Each flank of a driverless truck needs a wall that carries its switches on one side of the truck and its charging contacts on the other. One part should serve both sides.

1. It stands on the deck and against the front of a mast upright. Measure up from the deck and forward from the upright.
2. 22 mm panel devices or insulated contact poles: 31 mm forward, at 421, 490, 550 and 600 mm up. They need 22.3 mm holes.
3. A plastic panel: M5 screws 67 mm forward, at 365 and 630 mm up.
4. The charging block: M5 screws at 21 mm forward and 525 up, and at 41 forward and 565 up.
5. A 16 mm round boss for the body cover is welded on, 24 mm forward and 777 mm up.
6. The space behind is full of leads, so screws cannot have nuts.
7. 600 a year.

Everything here is a pattern of holes in a wall, so I keep the part flat: 115 mm wide, 835 mm high and 5 mm thick. Since each hole goes straight through, the same plate fits either flank. A large hole that one side does not need is plugged or covered; two unused M5 threads stay open.

The height comes from the cover's boss at 777 mm, with 50 mm of plate above it. The width takes the panel's screws 67 mm from the upright and leaves 48 mm in front of them.

Screws must hold without nuts. In 5 mm of steel an M5 thread has six turns, enough for a panel and a contact block. S235 welds easily to deck and upright, and loads are small: hands, the docking charger and a share of the cover's weight. The plate is laser-cut and four holes are tapped. The free top corner gets a 20 mm radius.

CAD program (build123d, mm):

```python
"""Side plate, drawn flat: x runs rearward, with the upright's front at -185; y is the height above the floor, with the deck's top at 335."""

from build123d import *

MAST_X = -129.5
MAST_DEEP = 111
MAST_FRONT = MAST_X - MAST_DEEP / 2
DECK_Z = 315
DECK_T = 20
DECK_TOP = DECK_Z + DECK_T
SIDE_T = 5
SIDE_FRONT = -300
SIDE_TOP = 1170
PANEL_SCREWS = [(-252, 700), (-252, 965)]
SWITCH_X = -216
SWITCH_Z = (935, 885, 825)
SWITCH_HOLE = 22.3
ISOLATOR_Z = 756
CHARGE_Z = 880
CHARGE_HOLES = [(-10, -20), (10, 20)]
CUT = Mode.SUBTRACT


def outline(corners):
    """A closed sketch through corners (u, v) or (u, v, radius)."""
    area = sum(a[0] * b[1] - a[1] * b[0] for a, b in zip(corners, [*corners[1:], corners[0]]))
    with BuildSketch() as sketch:
        Polygon(*[c[:2] for c in corners][::1 if area > 0 else -1], align=None)
        for corner in corners:
            if len(corner) > 2 and corner[2]:
                fillet(sketch.vertices().sort_by_distance((*corner[:2], 0))[0], corner[2])
    return sketch.sketch


def holes(points, d):
    """Round holes in the sketch that is being drawn."""
    with Locations(*points):
        Circle(d / 2, mode=CUT)


with BuildPart() as plate:
    with BuildSketch():
        add(outline([(SIDE_FRONT, DECK_TOP), (MAST_FRONT, DECK_TOP), (MAST_FRONT, SIDE_TOP), (SIDE_FRONT, SIDE_TOP, 20)]))
        holes([(SWITCH_X, z) for z in (*SWITCH_Z, ISOLATOR_Z)], SWITCH_HOLE)
        holes(PANEL_SCREWS, 5)
        holes([(SWITCH_X - u, CHARGE_Z + v) for u, v in CHARGE_HOLES], 5)
    extrude(amount=SIDE_T)

result = plate.part
```
